The bolted cover of a sealed transformer needs a seal that holds oil and nitrogen for years without retightening.

- The faces are flat steel: a rim 710 x 460 mm outside with corners of 6 mm radius, its opening 632 x 382 mm with corners of 12 mm.
- 26 bolts M10 stand evenly round a rectangle of 676 x 426 mm: nine along each long side and six along each short one, corners included.
- Round each bolt lies a steel stop ring, 16 mm across and 6 mm high, on which the cover lands.
- Pressure inside: 0.35 bar over to 0.36 bar under the air outside.
- Mineral oil up to 85 °C, frost to -25 °C.
- One per transformer, 500 a year.

Because the cover lands on stops 6 mm high, the seal's free thickness alone sets its squeeze. At 8 mm it is pressed by 2 mm, a quarter, however hard the bolts are pulled. That leaves the rubber some spring for the years in which it slowly sets. Nitrile is chosen because it stands mineral oil.

It is cut in one piece, so there is no joint to leak at a corner. The outline and the opening follow the rim, which makes the frame 39 mm wide. The 26 holes are 16 mm, so they hold the stop rings in place while the cover comes down. Inside each hole 14 mm of rubber remains toward the oil, and 9 mm toward the outside. The seal therefore runs unbroken inside the bolts.

A steel-rule die cuts outline, opening and holes in one stroke from flat sheet. It is cheap enough for 500 a year.

The part in OpenSCAD (millimetres):

```openscad
// Cover gasket.

$fn = 96;

TANK_L = 640;
TANK_W = 390;
PLATE_T = 4;
CORNER_R = 16;
RIM_W = 35;
RIM_R = 6;
COVER_L = TANK_L + 2 * RIM_W;
COVER_W = TANK_W + 2 * RIM_W;
GASKET_FREE = 8;
STOP_D = 16;
BOLT_X = 338;
BOLT_Y = 213;
BOLT_COLUMNS = 9;
BOLT_ROWS = 6;
COVER_BOLTS = [
    for (i = [0 : BOLT_COLUMNS - 1], j = [0 : BOLT_ROWS - 1])
        if (i == 0 || i == BOLT_COLUMNS - 1 || j == 0 || j == BOLT_ROWS - 1)
            [BOLT_X * (2 * i / (BOLT_COLUMNS - 1) - 1),
             BOLT_Y * (2 * j / (BOLT_ROWS - 1) - 1)]
];

module rounded_rectangle(length, width, r) {
    offset(r = r)
        square([length - 2 * r, width - 2 * r], center = true);
}

linear_extrude(height = GASKET_FREE)
    difference() {
        rounded_rectangle(COVER_L, COVER_W, RIM_R);
        for (p = COVER_BOLTS)
            translate(p)
                circle(d = STOP_D);
        rounded_rectangle(TANK_L - 2 * PLATE_T, TANK_W - 2 * PLATE_T, CORNER_R - PLATE_T);
    }
```
